- Datum: midway between two clutch axes, on the clutches' mounting face; x across, y up, z forward.
- Job: hold two clutches and support the bevel pinions that they drive in a crawler's hull. It goes in from below.
- Clutches at x = ±20, behind the face: 36 mm across, 32 mm long, spigot 16 x 1.5 mm, four M3 threads on a 26 mm circle at 45°.
- Pinions: 12 mm ground hubs on the same axes. Each has a set screw at z = 18 that must stay reachable. The teeth push sideways with about 720 N at z = 25.
- Hull: walls at x = ±40; ceiling at y = 25 with M3 threads at x = ±36.4, z = 4 and 12.
- A motor plate stands at z = -33, with 4.5 mm holes at x = ±13 and ±27, y = 21.
- Clutch wires: 9 mm bush at x = 0, y = 18.
- 150 a year.

Clutch and pinion must share one axis, so the seats for both are bored in one set-up, in a single block of 6061-T6.

From the back, each bore is 16 mm for the clutch's spigot. It then tightens to 15.97 mm to grip a drawn needle bush, 12 x 16 x 10 mm, and ends at a 1 mm lip that the bush is pressed against. The bush sits as near the teeth as the set screw allows: the block is 16 mm thick and the screw is at 18 mm. Even at twice the 720 N, for the teeth's overhang, its seat bears 9 MPa.

Two saddles reach back 33 mm over the clutches and take M4 screws from the motor plate, which joins both into one stiff unit. They are hollowed to 37 mm, 0.5 mm clear of the clutch cases, with 6.5 mm of metal left above.

Four M3 screws go up through the ears. The clutch screws' heads lie deep in the block, on 4.8 mm of metal.

The part in build123d (millimetres):

```python
"""Clutch block. It carries the bevel pinions in needle bushes; two saddles reach back to the motor plate."""

from math import cos, radians, sin
from build123d import *

PITCH = {2: 0.4, 2.5: 0.45, 3: 0.5, 4: 0.7, 5: 0.8, 6: 1}
CLEARANCE = {2: 2.4, 2.5: 2.9, 3: 3.4, 4: 4.5, 5: 5.5, 6: 6.6}
COUNTERBORE = {2: 4.2, 2.5: 4.9, 3: 6, 4: 8}
LEAD_IN = 0.3
PRESS = 0.03
BAY = 40
WEB_LOW = 25
MOTOR_X, CLUTCH_Y, MOTOR_Y, MOTOR_PLATE, MOTOR_PCD, CLUTCH_WIRE_Z = 20, 44, 85, 8, 26, 18
CLUTCH_BLOCK = 16
BULKHEAD_FOOT = 16
MOTOR_EAR = 10
MOTOR_EAR_X = 36.4
NEEDLE_D, NEEDLE_LENGTH = 16, 10  # HK 1210
NEEDLE_SEAT, NEEDLE_FLOOR = NEEDLE_D - PRESS, CLUTCH_BLOCK - 1  # R6, for a drawn cup in light metal, down to a shoulder
MOTOR_SCREWS = [(s * MOTOR_EAR_X, y) for s in (-1, 1) for y in (CLUTCH_Y - 12, CLUTCH_Y - 4, MOTOR_Y - 4)]
MOTOR_TIES = [(s * MOTOR_X + t * 7, 21) for s in (-1, 1) for t in (-1, 1)]
X, Y, Z = Vector(1, 0, 0), Vector(0, 1, 0), Vector(0, 0, 1)
BELOW = (Align.CENTER, Align.CENTER, Align.MAX)
CUT = Mode.SUBTRACT


def at(point, out=Z, x=None):
    """A place on a face: its z points out of the metal."""
    return Location(Plane(point, x_dir=x or (Y if abs(out.X) > 0.9 else X), z_dir=out))


def ring_of(pcd, count, z=0, start=0, out=Z):
    angles = [radians(start + 360 * k / count) for k in range(count)]
    return [at((pcd / 2 * cos(a), pcd / 2 * sin(a), z), out) for a in angles]


def both_sides(half):
    return half + [(-x, y) for x, y in reversed(half)]


def drilled(places, d, depth):
    with Locations(*places):
        Cylinder(d / 2, depth, align=BELOW, mode=CUT)


def sunk(places, d, mouth):
    with Locations(*places):
        Cone(d / 2, mouth / 2, (mouth - d) / 2, align=BELOW, mode=CUT)


def seat(places, d, depth):
    """A fitted bore with its lead-in."""
    drilled(places, d, depth)
    sunk(places, d, d + 2 * LEAD_IN)


def tapped(places, d, depth):
    """A blind thread, drilled three pitches deeper."""
    drilled(places, d, depth)
    drilled(places, d - PITCH[d], depth + 3 * PITCH[d])


def counterbored(places, d, head, depth):
    drilled(places, CLEARANCE[d], depth)
    drilled(places, COUNTERBORE[d], head)


def block(x, y, z, mode=Mode.ADD):
    with Locations((sum(x) / 2, sum(y) / 2, sum(z) / 2)):
        Box(*(abs(b - a) for a, b in (x, y, z)), mode=mode)


def bulkhead(face_y, thick):
    """A wall across the motor bay, hung by its ears; two units are screwed to its face at z = 0."""
    ear, waist = WEB_LOW - MOTOR_EAR, MOTOR_EAR_X - 3.1
    with BuildSketch() as outline:
        Polygon(*both_sides([(waist, -BULKHEAD_FOOT), (waist, ear), (BAY - 0.2, ear), (BAY - 0.2, WEB_LOW)]), align=None)
    extrude(outline.sketch, thick)
    for s in (-1, 1):
        counterbored([Pos(s * MOTOR_X, 0) * p for p in ring_of(MOTOR_PCD, 4, thick, 45)], 3, thick - 4.8, thick)
    drilled([at((x, WEB_LOW, face_y - y), Y) for x, y in MOTOR_SCREWS if 0 < face_y - y < thick], CLEARANCE[3], MOTOR_EAR)
    drilled([at((0, CLUTCH_WIRE_Z, thick))], 9, thick)


back = CLUTCH_Y + MOTOR_PLATE - MOTOR_Y
with BuildPart() as part:
    bulkhead(CLUTCH_Y, CLUTCH_BLOCK)
    for s in (-1, 1):
        block((s * 9, s * (BAY - 0.2)), (WEB_LOW - MOTOR_EAR, WEB_LOW), (back, 0))
        drilled([at((s * MOTOR_X, 0, 0))], 37, -back)
    bores = [at((s * MOTOR_X, 0, 0), -Z) for s in (-1, 1)]
    seat(bores, 16, NEEDLE_FLOOR - NEEDLE_LENGTH)  # H7, for the clutch's spigot
    drilled(bores, NEEDLE_SEAT, NEEDLE_FLOOR)
    drilled(bores, 14.5, CLUTCH_BLOCK)
    tapped([at((x, y, back), -Z) for x, y in MOTOR_TIES], 4, 9.5)

result = part.part
```
